The spinning part of a turbomolecular pump strikes gas downward between four stator stages, then drags it through a grooved stator, at 50,000 rpm anticlockwise, in etch gas and 120 °C bakeout; 1,200 a year. From the grooved stator's lower end, that stator reaches 62 mm with a 101 mm bore, the stages take 71–77 and 85–91 mm with 86 mm bores and 101–109 and 122–130 mm with 70 mm bores, and a 134 mm bore surrounds them up to 160 mm. Inside stand a 70 mm column, narrowing to 50 mm by 96 mm and ending at 107 mm, and a steel shaft with a 36 mm collar at 112 mm and a 20.09 mm spigot above it, 11 mm long; a balance cup, 42.09 mm with a 60 mm rim, presses in down to 124 mm, and landings on backup bearings shift the tips 0.21 mm at most.

Speed decides the material: 7075-T6 is light and strong. I turn it in one piece, mill the blades on five axes, nickel plate it against etch gas and balance it.

At 132.5 mm diameter the tips run at 0.06625 × 5,236 = 347 m/s, with 0.75 mm to the wall. Five rows go from 50 degrees at the top, for speed, to 15 at the bottom, for compression. A long upper blade of even section would pull 2,810 × 5,236² × (0.06625² − 0.034²)/2 = 125 MPa at its root. A thickened foot, and a taper from 1.6 to about 0.9 mm beyond it, lower that.

The skirt is 100 mm across with a 4 mm wall. As a thin ring it sees 2,810 × 251² = 177 MPa and grows 0.12 mm in its 0.5 mm gap.

The inside is a bell, at least 2 mm clear of the column. A 12 mm web with a 20 mm bore sits on the shaft, 0.09 mm tight. I estimate that speed and heat open this by 0.07 mm, to be tested.

The model, in build123d:

```python
"""Rotor."""

from math import atan2, radians, sin, tan
from build123d import *

COVER_T = 10
BASE_H = 114
BASE_TOP = COVER_T + BASE_H
ROTOR_D, HUB_D, WAIST_D, SKIRT_D, SKIRT_WALL, SKIRT_H, BLADE_GAP = 132.5, 68, 84, 100, 4, 64, 1
ROWS = [(6, SKIRT_D, 22, 15), (6, WAIST_D, 24, 17), (8, WAIST_D, 28, 20), (11, HUB_D, 26, 27),
        (14, HUB_D, 20, 50)]  # height, root diameter, blades, angle at the tip
LOWER_STATOR, UPPER_STATOR = (6, WAIST_D, 30), (8, HUB_D, 45)  # room in height, hub, angle
STATORS = [LOWER_STATOR, LOWER_STATOR, UPPER_STATOR, UPPER_STATOR]
ROOT_T, TIP_T, ROOT_BLEND, ROW_TURN = 1.6, 0.9, [(-0.6, 6), (0.6, 3), (2.5, 1.6)], 2
ROW_Z = [SKIRT_H + sum(r[0] + s[0] + 2 * BLADE_GAP for r, s in zip(ROWS[:k], STATORS)) for k in range(len(ROWS))]
ROTOR_H = ROW_Z[-1] + ROWS[-1][0]
DRAG_H = 62
DRAG_FLANGE = 8
STACK_Z = BASE_TOP + DRAG_FLANGE
ROTOR_Z = STACK_Z - DRAG_H
CUP_RIM = 5
CUP_BODY = 42
CUP_H = 21
CUP_SEAT = 62
HUB_WEB = 12
SPIGOT_D = 20
BELL_GAP = 2
CUP_Z = ROTOR_Z + ROTOR_H - CUP_H
HUB_Z = CUP_Z - HUB_WEB
COLUMN_D = 70
NOSE_D = 50


def section(*corners):
    """Half section to revolve, from corners (diameter, z) or (diameter, z, chamfer)."""
    with BuildSketch(Plane.XZ) as sketch:
        Polygon(*[(d / 2, z) for d, z, *_ in corners], align=None)
        for d, z, size in (c for c in corners if len(c) == 3):
            chamfer(sketch.vertices().sort_by_distance((d / 2, z))[0], size)
    return sketch.sketch


def blade(height, angle, stations):
    """A twisted blade along x with radial edges, through stations (radius, thickness)."""
    with BuildPart() as piece:
        for radius, thickness in stations:
            run = height / tan(radians(angle)) * radius / (ROTOR_D / 2)
            land = thickness / sin(atan2(height, run))
            with BuildSketch(Plane.YZ.offset(radius)):
                Polygon((0, 0), (land, 0), (run + land, height), (run, height), align=(Align.CENTER, Align.MIN))
        loft(ruled=True)
    return piece.part


def rotor_section():
    roof, well, seat = HUB_Z - ROTOR_Z, CUP_Z - ROTOR_Z, ROTOR_H - CUP_RIM - 1
    mouth, bell, dome = SKIRT_D - 2 * SKIRT_WALL, COLUMN_D + 2 * BELL_GAP, NOSE_D + 2 * BELL_GAP
    hip, neck = ROW_Z[0] + ROWS[0][0], ROW_Z[2] + ROWS[2][0]
    return section((mouth, 0), (SKIRT_D, 0), (SKIRT_D, hip), (WAIST_D, hip), (WAIST_D, neck), (HUB_D, neck), (HUB_D, ROTOR_H),
                   (CUP_SEAT, ROTOR_H), (CUP_SEAT, seat), (CUP_BODY, seat), (CUP_BODY, well), (SPIGOT_D, well),
                   (SPIGOT_D, roof), (dome, roof), (dome, neck - 2), (bell, neck - 2 - (bell - dome) / 2),
                   (bell, hip - SKIRT_WALL), (mouth, hip - SKIRT_WALL - (mouth - bell)))


with BuildPart() as rotor:
    revolve(rotor_section())
    for z, (height, root, count, angle) in zip(ROW_Z, ROWS):
        foot = ROOT_BLEND if z == ROW_Z[-1] else [(-1, ROOT_T)]
        one = blade(height, angle, [(root / 2 + out, thickness) for out, thickness in foot] + [(ROTOR_D / 2 + 1, TIP_T)])
        with Locations((0, 0, z)), PolarLocations(0, count, ROW_TURN):
            add(one & Solid.make_cylinder(ROTOR_D / 2, height))

result = rotor.part
```
